Twelve stator coils of a servo motor each end in a wire that must be joined to one common star point. This part makes that joint.

Requirements:
- The wires stand parallel to the motor's axis, evenly spaced on a circle of 65.0 diameter. They are 1.0 copper, 1.08 over the enamel, and arrive unstripped.
- It lies flat on a plastic carrier with a bore of 60.4. A rib on the carrier, 74.8 across inside, parts it from the phase conductors; it must be centred by that rib.
- The rotor passes through the middle, so nothing may reach inside the carrier's bore.
- Heated crimping tongs must reach both sides of every wire.
- Each coil carries 5.1 A continuously and 14.5 A at peak.
- The winding may reach 155 °C.
- 5,000 a year.

The joint carries current and has to close round a wire, so it is soft copper, 1 mm thick, pierced and blanked from strip. Blanking forms the ring and all twelve eyes together, in their right places.

The ring runs from 70 to 74.6 mm diameter, which leaves 0.1 mm a side to the rib that centres it. Its section is 2.3 × 1 mm. Even a whole coil's peak current of 14.5 A makes only 6.3 A/mm².

The eyes stand inward from the ring on short necks, 4.4 mm wide, with 12 mm free between neighbours for the tongs. Their inner edges lie on 60.6 mm, just clear of the carrier's bore. Each hole is 1.1 mm, a close fit over the enamel, so the hot crimp has little gap to close as it burns through. Corners at the necks are rounded by 1 mm.

The part in CadQuery (millimetres):

```python
"""Star ring."""

import math
import cadquery as cq

SLOTS = 12
TOOTH_W = 9
LINER_T = 0.25
WIRE_PITCH = 1.1
FIRST_ROW_U = 32.05
RING_T = 1
RING_HOLE = 1.1
STAR_RADII = (35, 37.3)
LUG_W = 4.4

SADDLE_W = TOOTH_W + 2 * LINER_T
COIL_START = (FIRST_ROW_U, -(SADDLE_W + WIRE_PITCH) / 2)


def star_ring_shape():
    """A ring with an eye for each coil, which stands free for the crimping tongs."""
    reach, angle = math.hypot(*COIL_START), math.degrees(math.atan2(COIL_START[1], COIL_START[0]))
    length = sum(STAR_RADII) / 2 - reach
    lug = (
        cq.Workplane("XY")
        .moveTo(0, -LUG_W / 2)
        .lineTo(length, -LUG_W / 2)
        .lineTo(length, LUG_W / 2)
        .lineTo(0, LUG_W / 2)
        .threePointArc((-LUG_W / 2, 0), (0, -LUG_W / 2))
        .close()
        .extrude(RING_T)
        .val()
    )
    lugs = cq.Workplane("XY").polarArray(reach, 0, 360, SLOTS).eachpoint(lambda loc: lug.moved(loc))
    return (
        cq.Workplane("XY")
        .circle(STAR_RADII[1])
        .circle(STAR_RADII[0])
        .extrude(RING_T)
        .union(lugs)
        .edges("|Z")
        .filter(lambda e: abs(math.hypot(e.Center().x, e.Center().y) - STAR_RADII[0]) < 0.01)
        .fillet(1)
        .cut(cq.Workplane("XY").polarArray(reach, 0, 360, SLOTS).circle(RING_HOLE / 2).extrude(RING_T))
        .rotate((0, 0, 0), (0, 0, 1), angle)
    )


result = star_ring_shape()
```
